At its undriven end, a welding positioner's tilting head hangs on a stub axle that carries up to 2 kN and turns by hand through 90°. Distances count outward from the head's end plate, which is 10 mm thick and has a 40 mm hole: a bronze bush with a bore of about 40.1 mm runs from 23 to 50 mm, with a 54 mm flange at its inner end and a 0.8 mm chamfer in the flange's bore; the side frame begins at 26 mm. A loose end cap, 80 mm across with a 9 mm hole, goes on outside the bush, must turn with the axle and not rub on the bush, and the head needs a little end play, of which the stop at its other end allows 0.2 mm inward; 300 axles are made a year.

The axle is turned in one piece from S355 bar, which welds well to the end plate. A 40 mm spigot fills the plate's hole and centres it. Next to it, a collar 70 mm across and 10 mm thick rests on the plate, so the weld runs round a wide ring, and 2 kN × 36.5 mm = 73 N m spread over more of the plate.

A 52 mm body ends at 22.8 mm, and its shoulder leaves 0.2 mm of end play to the bush's flange. The journal is 39.95 mm. At its root, 2 kN × 13.7 mm = 27 N m give only 4 MPa, so the bush sets its size, not strength. The root radius of 0.8 mm suits the bush's chamfer.

The journal ends at 50.5 mm, 0.5 mm outside the bush. An M8 screw, in a thread 16 mm deep, clamps the cap on the axle. When the head shifts inward by its 0.2 mm, 0.5 - 0.2 = 0.3 mm is left, and the cap stays clear of the bush. A journal that ends only 0.2 mm outside the bush would leave 0.2 - 0.2 = 0 mm, and the cap would rub.

CAD program (OpenSCAD, mm):

```openscad
// Left trunnion.

$fn = 96;

PITCH = 1.25;  // M8
RUN_PLAY = 0.05;
END_PLAY = 0.2;
CAP_GAP = 0.3;  // stays between cap and bush when the head shifts inward
SHOULDER_R = 0.8;
SIDE_X = 240;
SIDE_T = 5;
PIVOT_T = 15;
PIVOT_SPIGOT_L = 9;
PIVOT_BUSH_FLANGE_T = 3;
END_THREAD_L = 16;
JOURNAL_D = 40;
TRUNNION_D = 52;
COLLAR_D = 70;
COLLAR_T = 10;
SHOULDER_X = SIDE_X + SIDE_T - PIVOT_SPIGOT_L - PIVOT_BUSH_FLANGE_T - END_PLAY;
JOURNAL_END_X = SIDE_X + SIDE_T + PIVOT_T + END_PLAY + CAP_GAP;
HEAD_LEFT = -210;
END_T = 10;

root_x = -HEAD_LEFT;
journal = JOURNAL_D - RUN_PLAY;
body = TRUNNION_D - RUN_PLAY;
shoulder = SHOULDER_X - root_x;
end = JOURNAL_END_X - root_x;
edge = 1;  // chamfer
eps = 0.01;

function core_d(d) = round((d - PITCH + 0.01) * 10) / 10;

// Blind thread down from z = 0, with the core hole three pitches deeper.
module tap(d, depth) {
    translate([0, 0, -depth])
        cylinder(d = d, h = depth + eps);
    translate([0, 0, -depth - 3 * PITCH])
        cylinder(d = core_d(d), h = depth + 3 * PITCH + eps);
}

// Half section of the turned piece about z.
module half_section() {
    polygon(concat(
        [
            [0, -END_T],
            [journal / 2 - edge, -END_T],
            [journal / 2, -END_T + edge],
            [journal / 2, 0],
            [COLLAR_D / 2, 0],
            [COLLAR_D / 2, COLLAR_T],
            [body / 2, COLLAR_T],
            [body / 2, shoulder - edge],
            [body / 2 - edge, shoulder]
        ],
        // fillet between shoulder and journal
        [for (a = [270 : -7.5 : 180])
            [journal / 2 + SHOULDER_R * (1 + cos(a)),
             shoulder + SHOULDER_R * (1 + sin(a))]],
        [
            [journal / 2, end - edge],
            [journal / 2 - edge, end],
            [0, end]
        ]
    ));
}

difference() {
    rotate_extrude() half_section();
    translate([0, 0, end]) tap(8, END_THREAD_L);
}
```
